To free a cutter, compressed air pushes a piston down onto the end of a spring-loaded rod in the spindle's axis. Design the piston.

Heights are from its pushing face at rest, z up, in mm.

- The bore is 90 mm, in uncoated aluminium. Its roof at z 10 stops the piston on the way up.
- The rod's end, 6.4 mm across, is at z -2.
- Four fixed pins, 6 mm in diameter on a 72 mm circle, end the stroke at z -3.
- Around each pin, a 10 mm spring lifts the piston with 68 N.
- A vent in the bore's wall reaches up to z -16 and must stay open.
- The seal is an 85 x 2.5 O-ring, greased, to be squeezed by 0.3 mm.
- Air at up to 6 bar gives 3,800 N.
- It must not tilt and jam, or seize when the grease runs thin.
- One is needed a year.

The bore is bare aluminium, and a piston of the same metal could gall in it. Brass C360 runs better against it and turns cleanly, so skirt, running face and groove can be cut in one chucking.

The disc is 10 mm thick and fills the space up to the roof. At 6 bar, with the rod in the middle taking the force, half the load acts 19 mm from the centre line: 1,900 × 19 / 1,500 = 24 MPa on average across a diameter.

A disc of 10 mm alone is short for a 90 mm bore. I add a skirt, 8 mm long, which brings the guided length to 18 mm. Its 85 mm bore passes outside the springs, which reach 82 mm. At the end of the stroke it is at z -11, 5 mm above the vent.

The outside is 89.92 mm, for 0.04 mm of play a side. The groove's floor is 85.6 mm, which leaves 2.2 mm for the 2.5 mm ring. The groove is 3.3 mm wide, so the squeezed ring has room to spread.

The model, in CadQuery:

```python
"""Release piston."""

import cadquery as cq

LEAD_IN = 0.5
PISTON_D = 90
PISTON_T = 10
O_RING, O_SQUEEZE = (85, 2.5), 0.3  # ring and bore are greased with pneumatic grease

PISTON_R, O_GROOVE_D, O_GROOVE_W = PISTON_D / 2 - 0.04, PISTON_D - 2 * (O_RING[1] - O_SQUEEZE), 3.3
SKIRT_BORE, SKIRT_L = 85, 8

o_groove = (
    cq.Workplane("XY", origin=(0, 0, (PISTON_T - O_GROOVE_W) / 2))
    .circle(PISTON_D)
    .circle(O_GROOVE_D / 2)
    .extrude(O_GROOVE_W)
)
skirt_bore = cq.Workplane("XY").circle(SKIRT_BORE / 2).extrude(-SKIRT_L)

piston = (
    cq.Workplane("XY", origin=(0, 0, -SKIRT_L))
    .circle(PISTON_R)
    .extrude(SKIRT_L + PISTON_T)
    .edges("%CIRCLE")
    .chamfer(LEAD_IN)
    .cut(o_groove)
    .cut(skirt_bore)
)

result = piston
```
